A model race car's right rear wheel, its motor and its encoder all hang on one upright wall. Design that wall; 1,500 a year. Positions are (forward, up) in mm from the floor under the rear axle.

- Base plate: top at 8.5; M3 forming screws come up at −7 and 42.2 forward, 46.75 from the car's centreline.
- Cross braces bear on end faces at −11 and 46 forward; their 2.9 mm screws enter 40 up, 46.75 from the centreline.
- Bearing carrier at (0, 32): 13 wide, round-ended, extended 2.5 downward. Its flange seats 50 from the centreline; a 2.2 mm screw sits 12.5 below the axle.
- Motor at (24.8, 25), face at 47.5: body 27.5, boss 10, M2.5 holes 17 apart vertically, ±0.4 of fore-and-aft setting. Its 12 mm pinion is already fitted, and starts 7 from the face.
- Encoder at (23.25, 50), face at 47.5: body 16.5, boss 7, M2 holes 12 apart vertically, no setting.
- Loads: 27 N at the tyre; 30 N forward from the motor in a crash.

Three shafts must keep their gear centres in one piece, so I mould the wall in PA6-GF30, which is stiff and takes forming screws.

The wall is 6.5 mm deep, but most of it is a 2.5 mm web at the outer face, with 2 mm rims round a pocket. Motor and encoder seat on the web's inner face, 47.5 mm from the centreline. Full depth remains round the bearing carrier, whose key-shaped hole stops it turning, and in the blocks that take the plate and brace screws.

The motor's boss and screw holes are slots, giving ±0.4 mm. A 12.6 mm hole 4 mm ahead lets the pinion through. The encoder's boss sits in a round 7.1 mm hole, on an ear that rises above the top edge. The top rim is interrupted there to clear the encoder's body.

The pocket opens inward, with draft. Three pin slides form the screw holes in the foot and both ends.

The model, in OpenSCAD:

```openscad
/*
Right pod side: the upright wall.

x points forward and y up, from the floor under the rear axle; z points out of the car, from the wall's outer face, 50 from the centreline.
*/

$fn = 96;
eps = 0.01;

SIDES = [-1, 1];  // lower, upper screw of a pair
TYRE_R = 32;
AXLE_Z = TYRE_R;
CLEARANCE = 6;
PLATE_T = 2.5;
DECK = CLEARANCE + PLATE_T;
DRAFT = 1;  // of the mouldings
SEAT_DRAFT = 0.6;
WALL = 2;
M2_FREE = 2.4;
M25_FREE = 2.8;
PILOT_MOUTH = 2.4;
SMALL_PILOT = 1.7;
LEAD_IN = 0.3;
MODULE = 0.6;
GEAR_TEETH = 68;
PINION_TEETH = 18;
ENCODER_TEETH = 30;
MOTOR_Z = 25;
ENCODER_Z = 50;
MOTOR_Y = sqrt(pow(MODULE * (GEAR_TEETH + PINION_TEETH) / 2, 2) - pow(MOTOR_Z - AXLE_Z, 2));
ENCODER_Y = sqrt(pow(MODULE * (GEAR_TEETH + ENCODER_TEETH) / 2, 2) - pow(ENCODER_Z - AXLE_Z, 2));
MOTOR_BOSS = 10;
MOTOR_HOLES = 17;
ENCODER_D = 16.5;
ENCODER_BOSS = 7;
ENCODER_HOLES = 12;
MESH_SET = 0.4;  // a motor slides this far each way in slots, to set the backlash
ENCODER_PILOT = ENCODER_BOSS + 0.1;  // centres the encoder, whose backlash needs no setting
KEYHOLE_D = 12.6;  // a motor goes in and out with its pinion on
KEYHOLE_AHEAD = 4;
POD_T = 6.5;
POD_WEB = 2.5;
POD_REAR = -11;
POD_FRONT = 46;
POD_TOP = 46;
EAR_R = 10;
POD_FEET = [-7, 42.2];
FOOT_TOP = 18;
BLOCK = 5.6;
BRACE_Z = 40;
INSERT_D = 13;
INSERT_DROP = 2.5;
INSERT_SCREW = 12.5;
CORNER_R = 1;
POCKET_R = 0.4;
RIB = 4.8;  // width of the rib around the insert's screw

// Start, rotation and depth of each
POD_PILOTS = [
    for (y = POD_FEET) [[y, DECK, -POD_T / 2], [-90, 0, 0], FOOT_TOP - DECK + 0.3],
    [[POD_REAR, BRACE_Z, -POD_T / 2], [0, 90, 0], 7.2],
    [[POD_FRONT, BRACE_Z, -POD_T / 2], [0, -90, 0], 8.3]
];

rear = POD_REAR + WALL;
front = POD_FRONT - WALL;
low = DECK + WALL;
high = POD_TOP - WALL;
rear_foot = POD_FEET[0] + BLOCK / 2;
front_foot = POD_FEET[1] - BLOCK / 2;
gap = ENCODER_D / 2 + 0.5;

// The pocket's outline runs anticlockwise, as pairs of a point and its outward normal.
function dir(a) = [cos(a), sin(a)];

// An arc between two directions of the normal; r is negative where the wall bulges into the pocket.
function arc(c, r, a, b) =
    let (n = ceil(abs(b - a) * $fn / 360))
    [for (i = [0:n]) let (u = dir(a + (b - a) * i / n)) [c + r * u, u]];

// A round corner between two straight walls with normals at a and b.
function corner(p, a, b) =
    let (r = b > a ? POCKET_R : -POCKET_R)
    arc(p - r * (dir(a) + dir(b)), r, a, b);

// The boss around the insert, and the fillets where it meets the walls and the rib
boss_r = INSERT_D / 2 + WALL;
reach = boss_r + POCKET_R;
boss_top = [0, AXLE_Z];
boss_low = [0, AXLE_Z - INSERT_DROP];

top_x = POD_REAR + 8.5 + POCKET_R;
top_fillet = [top_x, boss_top.y + sqrt(reach * reach - top_x * top_x)];
top_a = 360 + atan2(boss_top.y - top_fillet.y, -top_fillet.x);

rib_x = RIB / 2 + POCKET_R;
rib_y = boss_low.y - sqrt(reach * reach - rib_x * rib_x);
rib_a = atan2(boss_low.y - rib_y, rib_x);

rear_y = AXLE_Z - 7 - POCKET_R;
rear_fillet = [-sqrt(reach * reach - pow(boss_low.y - rear_y, 2)), rear_y];
rear_a = atan2(boss_low.y - rear_y, -rear_fillet.x);

path = [
    each corner([rear_foot, low], 180, 270),
    each corner([front_foot, low], 270, 360),
    each corner([front_foot, FOOT_TOP], 0, -90),
    each corner([front, FOOT_TOP], -90, 0),
    each corner([front, BRACE_Z - BLOCK / 2], 0, 90),
    each corner([POD_FRONT - 8, BRACE_Z - BLOCK / 2], 90, 0),
    each corner([POD_FRONT - 8, high], 0, 90),
    each corner([ENCODER_Y + gap, high], 90, 0),
    each corner([ENCODER_Y + gap, POD_TOP + 1], 0, 90),
    each corner([ENCODER_Y - gap, POD_TOP + 1], 90, 180),
    each corner([ENCODER_Y - gap, high], 180, 90),
    each corner([POD_REAR + 8.5, high], 90, 180),
    each arc(top_fillet, POCKET_R, 180, top_a),
    each arc(boss_top, -boss_r, top_a, 180),
    each arc(boss_low, -boss_r, 180, 180 - rib_a),
    each arc([rib_x, rib_y], POCKET_R, 180 - rib_a, 180),
    each arc([0, AXLE_Z - INSERT_SCREW], -RIB / 2, 180, 0),
    each arc([-rib_x, rib_y], POCKET_R, 0, rib_a),
    each arc(boss_low, -boss_r, rib_a, rear_a),
    each arc(rear_fillet, POCKET_R, rear_a, 90),
    each corner([rear, AXLE_Z - 7], 90, 180),
    each corner([rear, FOOT_TOP], 180, 270),
    each corner([rear_foot, FOOT_TOP], 270, 180)
];

// Tangent arcs share their end points; each is kept once.
outline = [
    for (i = [0:len(path) - 1])
        if (norm(path[i][0] - path[(i + 1) % len(path)][0]) > 1e-6) path[i]
];

// The pocket narrows from the inner face up to the web.
module pocket() {
    n = len(outline);
    points = [
        for (z = [-POD_T - eps, -POD_WEB], q = outline)
            let (p = q[0] - (z + POD_T) * tan(DRAFT) * q[1])
            [p.x, p.y, z]
    ];
    polyhedron(points, [
        [for (i = [0:n - 1]) i],
        [for (i = [0:n - 1]) 2 * n - 1 - i],
        for (i = [0:n - 1]) let (j = (i + 1) % n) each [[i, i + n, j + n], [i, j + n, j]]
    ], convexity = 10);
}

// A disc, slot or pad around its spots, from z = 0 down; with a draft angle it narrows on the way.
module sink(d, spots, depth, lean = 0, over = 0) {
    hull()
        for (p = spots)
            translate([p.x, p.y, -depth - over])
                cylinder(h = depth + 2 * over,
                         r1 = d / 2 - (depth + over) * tan(lean),
                         r2 = d / 2 + over * tan(lean));
}

// A hole for a thread-forming screw, with draft for its pin.
module pilot(start, turn, depth) {
    translate(start)
        rotate(turn)
            cylinder(h = depth, r1 = PILOT_MOUTH / 2, r2 = PILOT_MOUTH / 2 - depth * tan(SEAT_DRAFT));
}

module motor_slot(width, up = 0) {
    sink(width, [for (k = SIDES) [MOTOR_Y + k * MESH_SET, MOTOR_Z + up]], POD_WEB, over = eps);
}

difference() {
    union() {
        difference() {
            sink(2 * CORNER_R,
                 [for (x = [POD_REAR + CORNER_R, POD_FRONT - CORNER_R],
                       y = [DECK + CORNER_R, POD_TOP - CORNER_R]) [x, y]],
                 POD_T, SEAT_DRAFT);
            pocket();
        }
        sink(2 * EAR_R, [[ENCODER_Y, ENCODER_Z], [ENCODER_Y, ENCODER_Z - EAR_R]], POD_WEB, DRAFT);
    }

    // Insert and its screw
    sink(INSERT_D + 0.12, [boss_top, boss_low], POD_T, SEAT_DRAFT, eps);
    sink(SMALL_PILOT, [[0, AXLE_Z - INSERT_SCREW]], POD_T, over = eps);

    // Motor
    motor_slot(MOTOR_BOSS + 0.2);
    for (k = SIDES)
        motor_slot(M25_FREE, k * MOTOR_HOLES / 2);

    // Encoder
    sink(ENCODER_PILOT, [[ENCODER_Y, ENCODER_Z]], POD_WEB, over = eps);
    translate([ENCODER_Y, ENCODER_Z, -POD_WEB - eps])
        cylinder(h = LEAD_IN + eps, r1 = ENCODER_PILOT / 2 + LEAD_IN + eps, r2 = ENCODER_PILOT / 2);
    for (k = SIDES)
        sink(M2_FREE, [[ENCODER_Y, ENCODER_Z + k * ENCODER_HOLES / 2]], POD_WEB, over = eps);

    sink(KEYHOLE_D, [[MOTOR_Y + KEYHOLE_AHEAD, MOTOR_Z]], POD_WEB, over = eps);

    for (hole = POD_PILOTS)
        pilot(hole[0], hole[1], hole[2]);
}
```
